Two pushrods share one stud on a wiper crank, one above the other. This part is the lower rod's bearing, and the stud has to pass right through it. Heights are from the centre of its own ball, in the middle of the rod's plate.

- Own ball 14 mm. A second ball, 12 mm, stands at +12.75 on the same stud and must pass through first during assembly.
- Rod plate 2.5 mm thick, with a 20 mm hole and four 3 mm keyholes on a 10.5 mm radius, 25° either side of the rod's axis; the bearing is made in place.
- Behind: a boot of 15.3 mm bore stretches over a rim between -2.75 and -4.5.
- In front: the upper rod's boot, 22 mm across, slides on a flat face at +3.25.
- Load 1,330 N along the rod, which runs level, so nothing but the boots pushes along the stud.
- Greased for life; -30 to +80 °C.
- 50,000 a year.

The upper ball decides the openings. It is 12 mm across, so the front opening is 12.8 mm and the rear throat 13.4 mm. Both let it through, and both are smaller than the 14 mm ball that has to stay.

The part is acetal, injection moulded into the rod's eye, where the keyholes stop it turning. Two solid cheeks along the rod carry the 1,330 N. With a level rod there is little pull along the stud, so the cheeks leave the ball free to enter. Only two slit fingers, 1.1 mm thick, snap 0.3 mm behind it. That keeps the push-on force low.

The front flange is 28 mm across and 2 mm thick. Inside its rounded edge it leaves a flat face more than 25 mm across, enough for the 22 mm boot. The rear rim measures 16.3 mm, so the lower boot grips it with 1 mm of stretch.

The part in CadQuery (millimetres):

```python
"""Open socket."""

from math import cos, radians, sin, sqrt
import cadquery as cq


def polar(length, angle):
    return length * cos(radians(angle)), length * sin(radians(angle))


INNER_BALL_D = 14
BALL_PLAY = 0.1
EYE_WALL, KEY_D, KEY_OUT, KEY_ANGLE = 3, 3, 0.5, 25  # four keyholes in each rod eye anchor its socket
SOCKET_FRONT_T, SOCKET_REAR_T, LIP_D, LIP_DEPTH = 2, 1.5, 16.3, 4.5
SNAP, LIP_LEAD_IN, FINGER_T, FINGER_ANGLE, FINGER_SLIT = 0.3, 0.6, 1.1, 100, 1
OPEN_SOCKET_D = 28
PASS_D = 12.8
ROD_T = 2.5


def rod_eye(ball_d):
    """The socket shrinks tight into the keyholes, which hold its cheeks out against the eye and stop it turning."""
    keys = [polar(ball_d / 2 + EYE_WALL + KEY_OUT, end + side * KEY_ANGLE) for end in (0, 180) for side in (1, -1)]
    return (
        cq.Workplane("XY", origin=(0, 0, -ROD_T / 2))
        .circle(ball_d / 2 + EYE_WALL)
        .extrude(ROD_T)
        .pushPoints(keys)
        .circle(KEY_D / 2)
        .extrude(ROD_T)
    )


def finger_sectors(height, wider=0):
    """The two sectors across the rod, with each side moved out by so much."""
    root = -wider / sin(radians(FINGER_ANGLE / 2))
    x, y = polar(2 * LIP_D, 90 - FINGER_ANGLE / 2)
    return (
        cq.Workplane("XY", origin=(0, 0, -LIP_DEPTH))
        .polyline([(0, root), (x, root + y), (-x, root + y)])
        .close()
        .extrude(height)
        .cut(cq.Workplane("XY").box(LIP_D, 2, 4 * LIP_DEPTH))
        .mirror("XZ", union=True)
    )


ball_d = INNER_BALL_D
flange_d = OPEN_SOCKET_D

face, seat_r, throat_r = ROD_T / 2, (ball_d + BALL_PLAY) / 2, ball_d / 2 - SNAP
front, rear, throat = face + SOCKET_FRONT_T, -face - SOCKET_REAR_T, -sqrt(seat_r**2 - throat_r**2)

bottom = cq.Workplane("XY", origin=(0, 0, -LIP_DEPTH))
lip = bottom.circle(LIP_D / 2).extrude(LIP_DEPTH - face)
rear_cheek = (
    cq.Workplane("XY", origin=(0, 0, rear))
    .circle(flange_d / 2)
    .extrude(SOCKET_REAR_T)
    .faces("<Z")
    .edges()
    .fillet(0.5)
)
front_cheek = (
    cq.Workplane("XY", origin=(0, 0, face))
    .circle(flange_d / 2)
    .extrude(SOCKET_FRONT_T)
    .faces(">Z")
    .edges()
    .fillet(1.2)
)
socket = rear_cheek.union(lip).union(rod_eye(ball_d)).union(front_cheek)

# Seat and throat
seat = (
    cq.Workplane("XZ")
    .moveTo(0, -LIP_DEPTH)
    .lineTo(throat_r + LIP_LEAD_IN, -LIP_DEPTH)
    .lineTo(throat_r, throat)
    .threePointArc((seat_r, 0), (PASS_D / 2, sqrt(seat_r**2 - (PASS_D / 2) ** 2)))
    .lineTo(PASS_D / 2, ball_d)
    .lineTo(0, ball_d)
    .close()
    .revolve(360, (0, 0, 0), (0, 1, 0))
)
socket = socket.cut(seat)

# The cheeks let the ball pass
passage = bottom.circle(ball_d / 2).extrude(LIP_DEPTH).cut(finger_sectors(LIP_DEPTH))
socket = socket.cut(passage)

# The slit round each finger
slit_h = face + LIP_DEPTH
fingers = (
    bottom.circle(seat_r + FINGER_T)
    .extrude(slit_h)
    .intersect(finger_sectors(slit_h, -FINGER_SLIT / 2))
)
slits = (
    bottom.circle(seat_r + FINGER_T + FINGER_SLIT)
    .extrude(slit_h)
    .intersect(finger_sectors(slit_h, FINGER_SLIT / 2))
    .cut(fingers)
)
result = socket.cut(slits)
```
